The dust chamber of a robot's back-mounted vacuum holds a 6 litre bag above a 120 × 160 × 20 filter, with a blower hanging below. Measure x rearward from midway between the axles, z from the floor.

The torso's back leans rearward going up, 9.3 degrees, and is at x 213 at z 660. There a 55 mm bore hose ends at x 203 and must plug on without tools. The back is a 3 mm panel, held to the chamber by four 3.5 mm tapping screws from inside the torso, at y ±100, z 545 and 690. The chamber hangs on four M6 threads at y ±66, z 500 and 665, in a plate whose rear face is at x 170.

The 130 mm blower has its axis at x 256, its inlet face at z 405 and three rubber mounts, 15 × 15, on a 104 mm circle. A foam ring, 64 mm inside and 80 outside, seals its inlet face; this ring and the door's gasket are squeezed to 2.8. It moves 35 L/s and pulls 0.08 bar when blocked. Flat side panels and a lower housing close the rest. Bag and filter are changed from the rear through a 170 × 210 door, and fingers must not reach the blower. Forty a year.

Ducts, pocket, guard and mounts all meet in this piece. Printed in PA12 they become one part, with no joints between them to leak.

A 3 mm band, 250 wide, forms front, top and rear, with rebates for bonded side panels. Blocked suction pulls the door inward with 0.008 × 170 × 210 = 286 N, so the door lands on four bosses round the opening.

The filter sits in a pocket with two finger notches. Below it the floor sinks and leaves a plenum 17 deep, where air reaches the blower's inlet at about 10 m/s. A 62 mm guard with six 2 mm bars, 8 apart, keeps fingers from the blower. Alone, the six would not keep out a finger that pushes: the middle bars would run 61 mm unsupported, and 10 N sideways would bend each by 2.6 mm (PA12, 1700 MPa), which opens the gap from 8 to 13. So two more bars, 2 wide and 4 deep, cross the six at y ±10; they hold the bend under 0.4 mm and the gap under 9, and raise the air's speed from 14.5 to 15.7 m/s. The rubber mounts stand up into three towers, which lets the inlet sit close under the filter.

The hose stub has a 50 mm bore and a 58 mm bead that stretches the hose by 5%, so it holds without a clip. Four ribs keep the bag off the front wall. The four M6 screws are reached through the door.

The model, in FreeCAD:

```python
"""Canister."""

import math
import FreeCAD as App
import Part
from FreeCAD import Vector

SKIN = 3
BEAD = 13
LIP = 7
CORNER = BEAD + 1
CLEAR = {3: 3.4, 4: 4.5, 5: 5.5, 6: 6.6}
TORSO_FRONT = -135
TORSO_TOP = 799
WAIST_X, WAIST_Z, WAIST_R, BACK_LEAN, HIP_LEAN = 164, 358, 370, 9.3, 22.3


def back_x(z):
    """The torso's back at height z, on its straight parts."""
    return WAIST_X + abs(z - WAIST_Z) * math.tan(math.radians(BACK_LEAN if z > WAIST_Z else HIP_LEAN))


TORSO = [(TORSO_FRONT, 200), (back_x(200), 200), (WAIST_X, WAIST_Z, WAIST_R), (back_x(TORSO_TOP), TORSO_TOP, CORNER), (TORSO_FRONT, TORSO_TOP, CORNER)]
POST = 30
POST_X = (-96, 152)
BACK_X = POST_X[1] + POST / 2
BACK_T = 3
SHOULDER_Z = 660
AIR = 50
DUCT_D = 56
STUB_X = (176, 238)
PACK_HALF, PACK_LOW, PACK_TOP, PACK_BEAD, PACK_FLOOR, FLOOR_T = 125, 268, 752, 5, 420, 4
PACK_HEEL, PACK_NECK = 361, 276
PACK = [(140, PACK_LOW), (PACK_HEEL, PACK_LOW, 105), (PACK_NECK, PACK_TOP, 55), (140, PACK_TOP)]
PACK_LEAN = math.atan2(PACK_HEEL - PACK_NECK, PACK_TOP - PACK_LOW)
PACK_BOLTS, PACK_GRIP = [(y, z) for y in (-66, 66) for z in (500, 665)], 11.4  # reached through the bag door
HATCH = (170, 210)
HATCH_Z = 578
HATCH_BOLTS = (204, 170)
BLOWER_X = 256
BLOWER_PCD = 104
MOUNT_H = 15
BUFFER_D = 15
FILTER = (120, 160, 20)
FILTER_LOW = 429
FILTER_TOP = FILTER_LOW + FILTER[2]
NOTCH = (25, 10)
RIB_Y = (-83, -45, 45, 83)
RIB_H = 5
PANEL_BOLTS = [(y, z) for y in (-100, 100) for z in (545, 690)]
GASKET_GAP = 2.8
SUMP_LOW, GUARD_D = PACK_FLOOR - MOUNT_H + GASKET_GAP, 62  # the floor sinks under the filter, and leaves a plenum 17 deep
AHEAD = Vector(-1, 0, 0)
BEHIND = Vector(1, 0, 0)
RIGHT = Vector(0, 1, 0)
SIDES = (-1, 1)
FAR = 1500
XY = App.Placement()
XZ = App.Placement(Vector(0, 0, 0), App.Rotation(Vector(1, 0, 0), 90))


def outline(points):
    """A face in XY within the points, with their corners rounded."""
    corners, ends, edges = [Vector(p[0], p[1], 0) for p in points], [], []
    for k, p in enumerate(points):
        here, radius = corners[k], p[2] if len(p) > 2 else 0
        a = (corners[k - 1] - here).normalize()
        b = (corners[(k + 1) % len(points)] - here).normalize()
        half = math.acos(max(-1, min(1, a.dot(b)))) / 2
        run = radius / math.tan(half)
        middle = here + (a + b).normalize() * (radius / math.sin(half) - radius) if radius else None
        ends.append((here + a * run, middle, here + b * run))
    for before, (start, middle, end) in zip(ends[-1:] + ends, ends):
        if (start - before[2]).Length > 1e-6:
            edges.append(Part.LineSegment(before[2], start).toShape())
        if middle is not None:
            edges.append(Part.Arc(start, middle, end).toShape())
    return Part.Face(Part.Wire(edges))


def inset(points, by):
    """The same line, moved to its left: inward, for an outline."""
    corners, moved = [Vector(p[0], p[1], 0) for p in points], []
    for k, p in enumerate(points):
        a = (corners[k] - corners[k - 1]).normalize()
        b = (corners[(k + 1) % len(points)] - corners[k]).normalize()
        shift = Vector(-a.y - b.y, a.x + b.x, 0) * (by / (1 + a.dot(b)))
        radius = max(p[2] - math.copysign(1, a.cross(b).z) * by, 0) if len(p) > 2 and p[2] else 0
        moved.append((p[0] + shift.x, p[1] + shift.y, radius))
    return moved


def oblong(us, vs, radius=0):
    (u0, u1), (v0, v1) = sorted(us), sorted(vs)
    return [(u0, v0, radius), (u1, v0, radius), (u1, v1, radius), (u0, v1, radius)]


def span(size, middle=0):
    return middle - size / 2, middle + size / 2


def circle_of(pcd, count=4, first=45, middle=(0, 0)):
    turns = [math.radians(first + 360 * k / count) for k in range(count)]
    return [(middle[0] + pcd / 2 * math.cos(a), middle[1] + pcd / 2 * math.sin(a)) for a in turns]


def grid(u, v):
    return [(a * u / 2, b * v / 2) for a in SIDES for b in SIDES]


def at(point, way):
    """A place whose z points along way."""
    return App.Placement(point, App.Rotation(RIGHT, way.cross(RIGHT), way, "ZXY"))


def shifted(x, y, z):
    return App.Placement(Vector(x, y, z), App.Rotation())


def prism(points, plane, start, end, edge=0):
    """The outline on a plane, from start to end along its normal, with the edges of both ends rounded."""
    start, end = sorted((start, end))
    solid = outline(points).translated(Vector(0, 0, start)).extrude(Vector(0, 0, end - start))
    if edge:
        solid = solid.makeFillet(edge, [e for e in solid.Edges if abs(e.Vertexes[0].Z - e.Vertexes[-1].Z) < 1e-6])
    return solid.transformed(plane.toMatrix())


def upright(points, zs):
    """A plan outline (x, y) between two heights."""
    return prism(points, XY, *zs)


def block(xs, ys, zs):
    return Part.makeBox(xs[1] - xs[0], ys[1] - ys[0], zs[1] - zs[0], Vector(xs[0], ys[0], zs[0]))


def rounds(places, d, zs):
    """A cylinder at each place, between two heights along its z."""
    low, high = sorted(zs)
    return [Part.makeCylinder(d / 2, high - low, Vector(0, 0, low)).transformed(place.toMatrix()) for place in places]


def behind(places, depth):
    """The same axes, seen from the other side of a wall."""
    return [place * App.Placement(Vector(0, 0, -depth), App.Rotation(Vector(1, 0, 0), 180)) for place in places]


def raised(places, by):
    return [place * shifted(0, 0, by) for place in places]


def on_back(y, z):
    """A frame on the back panel's upper part, z pointing out."""
    lean = math.radians(BACK_LEAN)
    return at(Vector(back_x(z), y, z), Vector(math.cos(lean), 0, -math.sin(lean)))


HATCH_AT = at(Vector(PACK_HEEL - (HATCH_Z - PACK_LOW) * math.tan(PACK_LEAN), 0, HATCH_Z), Vector(math.cos(PACK_LEAN), 0, math.sin(PACK_LEAN)))
BLOWER_AT = shifted(BLOWER_X, 0, PACK_FLOOR - MOUNT_H)
MOUNTS = circle_of(BLOWER_PCD, 3, 90)
pack_nuts = [at(Vector(BACK_X, y, z), AHEAD) for y, z in PACK_BOLTS]
pack_washers = behind(pack_nuts, BACK_T + PACK_GRIP)
hatch_screws = [HATCH_AT * shifted(x, y, GASKET_GAP + SKIN) for x, y in grid(*HATCH_BOLTS)]
mount_screws = [BLOWER_AT * shifted(x, y, MOUNT_H + FLOOR_T) for x, y in MOUNTS]
panel_screws = behind([on_back(y, z) for y, z in PANEL_BOLTS], SKIN)


def insert_holes(places, d, length):
    """A seat for a heat-set insert, with room for the screw's tip."""
    return rounds(places, d + 1, (-length - 1.5, 0))


def pack_body(wall, ys, edge=0):
    """The pack's side outline between two y, wall inside its outer face."""
    return prism(inset(PACK, wall), XZ, -ys[0], -ys[1], edge).cut(prism(inset(TORSO, -wall), XZ, -FAR, FAR))


def pack_wrap():
    """The band round the pack, with a rebate for each side panel."""
    wrap = pack_body(0, span(2 * PACK_HALF), 3)
    wrap = wrap.cut(pack_body(SKIN, span(2 * (PACK_HALF - 2 * SKIN))))
    wrap = wrap.cut(pack_body(PACK_BEAD + LIP, span(FAR)))
    for side in SIDES:
        wrap = wrap.cut(pack_body(PACK_BEAD, (side * (PACK_HALF - SKIN), side * FAR)))
    return wrap


def make_stub():
    section = [(DUCT_D / 2 - 1.5, STUB_X[0]), (DUCT_D / 2 + 1, STUB_X[0] + 6), (DUCT_D / 2 + 1, STUB_X[0] + 18), (DUCT_D / 2, STUB_X[0] + 20),
               (DUCT_D / 2, STUB_X[1] - 2), (DUCT_D / 2 - 1, STUB_X[1])]  # its bead stretches the hose by 5%
    pieces = []
    for (r0, x0), (r1, x1) in zip(section, section[1:]):
        base = Vector(x0, 0, SHOULDER_Z)
        if r0 == r1:
            pieces.append(Part.makeCylinder(r0, x1 - x0, base, BEHIND))
        else:
            pieces.append(Part.makeCone(r0, r1, x1 - x0, base, BEHIND))
    return pieces[0].multiFuse(pieces[1:])


def make_guard():
    """The openings between the guard's bars."""
    zs = (SUMP_LOW, SUMP_LOW + FLOOR_T)
    openings = Part.makeCylinder(GUARD_D / 2, FLOOR_T, Vector(BLOWER_X, 0, SUMP_LOW))
    for x in (-25, -15, -5, 5, 15, 25):
        openings = openings.cut(block(span(2, BLOWER_X + x), span(GUARD_D + 2), (zs[0] - 1, zs[1] + 1)))
    for y in (-10, 10):  # cross bars, so that a finger can't spread the others
        openings = openings.cut(block(span(GUARD_D + 2, BLOWER_X), span(2, y), (zs[0] - 1, zs[1] + 1)))
    return openings


def make_canister():
    top = PACK_FLOOR + FLOOR_T
    pocket = oblong(span(FILTER[0], BLOWER_X), span(FILTER[1]), 4)
    canister = pack_wrap().common(block(span(FAR), span(FAR), (PACK_FLOOR, FAR)))
    canister = canister.fuse(pack_body(1, span(2 * (PACK_HALF - SKIN))).common(block(span(FAR), span(FAR), (PACK_FLOOR, top))))
    canister = canister.fuse(upright(inset(pocket, -2.5), (SUMP_LOW, FILTER_TOP)))
    canister = canister.cut(upright(pocket, (FILTER_LOW, FILTER_TOP)))
    canister = canister.cut(block(span(NOTCH[0], BLOWER_X), span(FILTER[1] + 6), (FILTER_TOP - NOTCH[1], FILTER_TOP)))  # for the fingers
    # ribs: they hold the bag off the wall
    canister = canister.fuse([prism(oblong(span(2.5), span(260)), on_back(y, HATCH_Z + 20), 1, SKIN + RIB_H) for y in RIB_Y])
    canister = canister.cut(upright(inset(pocket, 3), (SUMP_LOW + FLOOR_T, FILTER_LOW)))  # plenum: 35 L/s reach the guard at 10 m/s
    canister = canister.fuse(rounds(mount_screws, BUFFER_D + 9, (SUMP_LOW - top, 0)))  # the blower's buffers stand in these towers
    canister = canister.cut(rounds(mount_screws, BUFFER_D + 3, (SUMP_LOW - top, -FLOOR_T)))
    canister = canister.cut(make_guard())  # guard over the blower's inlet
    canister = canister.cut(rounds(mount_screws, CLEAR[4], (-FLOOR_T, 0)))
    for place, (y, z) in zip(pack_nuts, PACK_BOLTS):
        canister = canister.fuse(rounds([place], 18, (-BACK_T, BACK_X - back_x(z) - SKIN)))
    canister = canister.cut(rounds(pack_washers, CLEAR[6], (-PACK_GRIP, 0)))
    canister = canister.cut(rounds(pack_washers, 13, (0, 50)))
    canister = canister.fuse(rounds(panel_screws, 9, (-SKIN - 13, -SKIN)))
    canister = canister.cut(rounds(panel_screws, 2.7, (-SKIN - 11.5, 0)))
    canister = canister.fuse(make_stub())
    canister = canister.cut(Part.makeCylinder(AIR / 2, STUB_X[1] - STUB_X[0], Vector(STUB_X[0], 0, SHOULDER_Z), BEHIND))
    canister = canister.cut(prism(oblong(span(HATCH[0]), span(HATCH[1]), 15), HATCH_AT, -SKIN - 1, 1))
    canister = canister.fuse(rounds(hatch_screws, 11, (-SKIN - 12, -SKIN)))  # the door stops on these
    canister = canister.cut(insert_holes(raised(hatch_screws, -SKIN), 4, 8))
    return canister.removeSplitter()


result = make_canister()
Part.show(result)
```
